- Closes the rear of a bearing housing, limits the bearing's float and supports the spindle's tail when no work is mounted.
- Datum: the housing's rear end face, a ring from 180 to 214 mm in diameter that can take threads. The bore is 180 mm.
- The bearing's outer ring ends 15 mm inside the bore and must stop after 3 mm of rearward travel.
- A 145 mm locknut reaches 20 mm behind the face, a 110 mm thread 23 mm.
- The spindle's tail is 98.5 mm in diameter and ends 59 mm behind the face. All of it floats ±3 mm; the tail swings 0.7 mm sideways.
- The tail runs in a bronze bush, 100 × 105 × 30 mm, with about 1.8 kN on it when empty.
- Grease is fed from this end and must not leak.
- 30 a year.

Everything here is concentric, so the cap is turned from C45 bar, with spigot and bush seat cut in one holding to keep the bush true to the bearing.

The spigot is 179.88 mm in diameter and enters the bore by 12 mm. Its end face stands 3 mm behind the bearing ring and is the float's stop. An O-ring groove in the spigot keeps the grease in. The 18 mm flange takes six M8 on 197 mm, midway across the housing's end ring.

Inside, a 160 mm bore clears the locknut by 7.5 mm a side. The bush starts 28 mm behind the face, 2 mm beyond the thread at full float. Its load is light: 1,800 N / (100 × 30) = 0.6 MPa. The floor lies 67 mm behind the face and leaves the tail 5 mm at full float. It is 10 mm thick and closed, apart from an M10 × 1 port for grease.

The model, in build123d:

```python
"""Bearing cap. +z runs rearward along the axis; the housing's rear end face lies at z = 169 (HOUSING_END), not at z = 0."""

import math
from typing import NamedTuple
from build123d import *

UP = (0, 0, 1)
HANGING = (Align.CENTER, Align.CENTER, Align.MAX)
PITCH = {3: 0.5, 4: 0.7, 6: 1, 8: 1.25, 10: 1.5, 12: 1.75, 16: 2}
CLEARANCE = {3: 3.4, 4: 4.5, 6: 6.6, 8: 9, 10: 11, 12: 13.5, 16: 17.5}
COUNTERBORE = {4: 8, 6: 11, 8: 15, 12: 20, 16: 26}
PILOT_PLAY = 0.12
SEAL_LEAD, SEAL_LEAD_ANGLE = {80: 4.5, 140: 7, 300: 11}, 20  # DIN 3760: how far under a shaft's size its lead-in cone starts


class Holes(NamedTuple):
    """Like holes: their mouths, the way that the face looks, and the size and depth of the full diameter."""
    mouths: list
    out: tuple
    d: float
    depth: float
    blind: bool = False
    tap: float = 0
    thread: float = 0
    pitch: float = 0
    reamed: bool = False
    counterbore: tuple = ()
    countersink: float = 0

    def places(self):
        return [Vector(p) for p in self.mouths]

    def seats(self, frame=Location(), lift=0):
        """Where screws bear: on the mouths or the counterbores' floors, and lift further out."""
        rise = Vector(self.out) * (lift - (self.counterbore[1] if self.counterbore else 0))
        return [frame * Location(Plane(p + rise, z_dir=self.out)) for p in self.places()]


def at(points, z):
    return [(x, y, z) for x, y in points]


def ring(diameter, count, start=0, step=None, centre=(0, 0)):
    turns = [math.radians(start + k * (step or 360 / count)) for k in range(count)]
    return [(centre[0] + diameter / 2 * math.cos(t), centre[1] + diameter / 2 * math.sin(t)) for t in turns]


def clear(mouths, out, size, depth, sunk=0):
    return Holes(mouths, out, CLEARANCE[size], depth, counterbore=(COUNTERBORE[size], sunk) if sunk else ())


def tapped(mouths, out, size, length, blind=False, pitch=0):
    lead = pitch or PITCH[size]
    return Holes(mouths, out, round(size - lead + 0.001, 1), length + blind * math.ceil(3 * lead), blind, size, length, lead)


def drill(*tables):
    """Cuts hole tables into the part that is being built. Threads stand at their major diameter."""
    for holes in tables:
        with Locations(*[Plane(p, z_dir=holes.out) for p in holes.places()]):
            Cylinder(holes.d / 2, holes.depth, align=HANGING, mode=Mode.SUBTRACT)
            if holes.tap:
                Cylinder(holes.tap / 2, holes.thread, align=HANGING, mode=Mode.SUBTRACT)
            if holes.counterbore:
                Cylinder(holes.counterbore[0] / 2, holes.counterbore[1], align=HANGING, mode=Mode.SUBTRACT)
            if holes.countersink:
                Cone(holes.d / 2, holes.countersink / 2, (holes.countersink - holes.d) / 2, align=HANGING, mode=Mode.SUBTRACT)
            if holes.blind:
                with Locations((0, 0, -holes.depth)):
                    Cone(0, holes.d / 2, 0.3 * holes.d, align=HANGING, mode=Mode.SUBTRACT)


def contour(steps, inside=False, edge=1.0):
    """(radius, z) along a stepped shaft or bore, given as its first z and then (diameter, last z); standing edges are chamfered."""
    z, *rows = steps
    way, points = (-1 if inside else 1), []
    for k, (d, end) in enumerate(rows):
        drops = [way * (d - rows[j][0]) / 2 if 0 <= j < len(rows) else math.inf for j in (k - 1, k + 1)]
        first, last = [edge if d and drop > edge else 0 for drop in drops]
        points += [(d / 2 - way * first, z), (d / 2, z + first)] if first else [(d / 2, z)]
        points += [(d / 2, end - last), (d / 2 - way * last, end)] if last else [(d / 2, end)]
        z = end
    return points


class Round(NamedTuple):
    """The section of a turned piece: outside and bore as steps along z, the chamfer of its edges, and the diameter that ends in a cone for its seal."""
    outside: tuple
    bore: tuple = ()
    edge: float = 1.0
    sealed: float = 0

    def ends(self):
        return self.outside[0], self.outside[-1][1]

    def profiles(self, stock=None):
        """Outside and bore as (radius, z). stock: {diameter: what is left on it a side for grinding}."""
        def one(steps, way):
            points = contour(steps, way < 0, self.edge)
            if self.sealed and way > 0:
                drop, k = SEAL_LEAD[round(self.sealed)] / 2, points.index((self.sealed / 2, dict(steps[1:])[self.sealed] - self.edge))
                end = points[k + 1][1]
                points[k:k + 2] = [(self.sealed / 2, end - drop / math.tan(math.radians(SEAL_LEAD_ANGLE))), (self.sealed / 2 - drop, end)]
            return [(r + way * (stock or {}).get(2 * r, 0), z) for r, z in points]
        return one(self.outside, 1), one(self.bore, -1) if self.bore else [(0, z) for z in self.ends()]

    def section(self):
        outside, bore = self.profiles()
        return Face(Wire.make_polygon([(r, 0, z) for r, z in outside + bore[::-1]]))


O_GROOVE_W = 4.15
O_GROOVE_DEPTH = 2.4
FLOAT = 3
BEARING_D = 180
BEARING_W = 46
BEARING_Z = 108
BEARING_END = BEARING_Z + BEARING_W
SLEEVE_END = BEARING_Z + 60
BEARING_ROOM = 160
HOUSING_D = 216
CAP_SPIGOT = 12
HOUSING_END = BEARING_END + FLOAT + CAP_SPIGOT
CAP_PATTERN = ring(197, 6)
WASHER_T = 2
NUT = (133, 145, 19)
NUT_Z = SLEEVE_END + WASHER_T
THREAD_END = NUT_Z + NUT[2] + 3
STEADY = (100, 105, 30)
STEADY_Z = THREAD_END + FLOAT + 2
SPINDLE_END = STEADY_Z + STEADY[2] + 1
CAP_T, CAP_GROOVE, CAP_FLOOR, CAP_WALL = 18, BEARING_END + FLOAT + 3, SPINDLE_END + 8, 10
CAP = Round((BEARING_END + FLOAT, (BEARING_D - PILOT_PLAY, HOUSING_END), (HOUSING_D - 2, HOUSING_END + CAP_T), (176, CAP_FLOOR + CAP_WALL)),
            (BEARING_END + FLOAT, (BEARING_ROOM, STEADY_Z), (STEADY[1], STEADY_Z + STEADY[2]), (STEADY[0] + 1, CAP_FLOOR), (0, CAP_FLOOR + CAP_WALL)))
CAP_SCREWS = clear(at(CAP_PATTERN, HOUSING_END + CAP_T), UP, 8, CAP_T)
CAP_PORT = tapped([(0, -35, CAP_FLOOR + CAP_WALL)], UP, 10, CAP_WALL, pitch=1)


def groove(diameter, z, width, depth):
    """Cuts a groove round a shaft of the part that is being built."""
    corners_of = [(diameter / 2 - depth, 0, z), (diameter / 2 + 1, 0, z), (diameter / 2 + 1, 0, z + width), (diameter / 2 - depth, 0, z + width)]
    revolve(Face(Wire.make_polygon(corners_of)), Axis.Z, mode=Mode.SUBTRACT)


def frame(origin, x_dir, z_dir):
    return Location(Plane(origin, x_dir=x_dir, z_dir=z_dir))


with BuildPart() as part:
    revolve(CAP.section(), Axis.Z)
    groove(BEARING_D, CAP_GROOVE, O_GROOVE_W, O_GROOVE_DEPTH)
    drill(CAP_SCREWS, CAP_PORT)

result = part.part
```
